On a robot's moving arm, a cable chain's end bracket has to sit 5 mm further in than the bar that carries it. The bar is 40 wide and 6 thick, its inner face 25 mm from the arm's centreline, with two M4 threads 18 mm apart across its width; the bracket's base is 24 long and 43 wide and must seat at 20 mm. What fills that gap sees only the clamping of two M4 screws and the tug of a light chain moving at up to 2.5 m/s, and 400 are needed a year.

The gap is 25 - 20 = 5 mm, so this is a flat plate 5 mm thick. Loose washers would fill the gap too, but they would leave the bracket standing on two small rings and could be lost while it is fitted.

The plate is 24 x 40. It supports the whole length of the bracket's base and is as wide as the bar. The corners have a 2 mm radius.

Two 4.5 mm holes, 18 apart, let the M4 screws pass on into the bar, which has the threads.

The stress is negligible. Aluminium 6061 adds about 12.5 g to the moving arm. The outline is laser-cut from sheet of the right thickness, so neither face needs machining; the holes are drilled in a jig, and the plate is tumbled and anodised.

CAD program (FreeCAD, mm):

```python
"""Chain spacer. Between the product arm's chain bar and its chain's end bracket.
z = 0 is the face toward the bracket, 20 from the arm's centreline; x runs along the arm."""

import FreeCAD as App
import Part
from FreeCAD import Vector

UP = Vector(0, 0, 1)
BOTH = (-1, 1)
CLEAR = {3: 3.4, 4: 4.5, 5: 5.5, 6: 6.6, 8: 9.0}
CHAIN_SCREW_IN = 12
CHAIN_SCREW_HALF = 9
PRODUCT_STAGE = (50, 40)
RUNNER_STAGE = (40, 20)
BAR_W = 40
BAR_SPACER_T = (PRODUCT_STAGE[0] - RUNNER_STAGE[0]) / 2


def clear(points, way, size, depth):
    """Clearance holes for screws."""
    return [Part.makeCylinder(CLEAR[size] / 2, depth, p, way) for p in points]


plate = Part.makeBox(2 * CHAIN_SCREW_IN, BAR_W, BAR_SPACER_T, Vector(-CHAIN_SCREW_IN, -BAR_W / 2, 0))
corners = [e for e in plate.Edges if e.BoundBox.ZLength > BAR_SPACER_T / 2]
plate = plate.makeFillet(2, corners)
plate = plate.cut(clear([Vector(0, j * CHAIN_SCREW_HALF, 0) for j in BOTH], UP, 4, BAR_SPACER_T))

result = plate
Part.show(result)
```
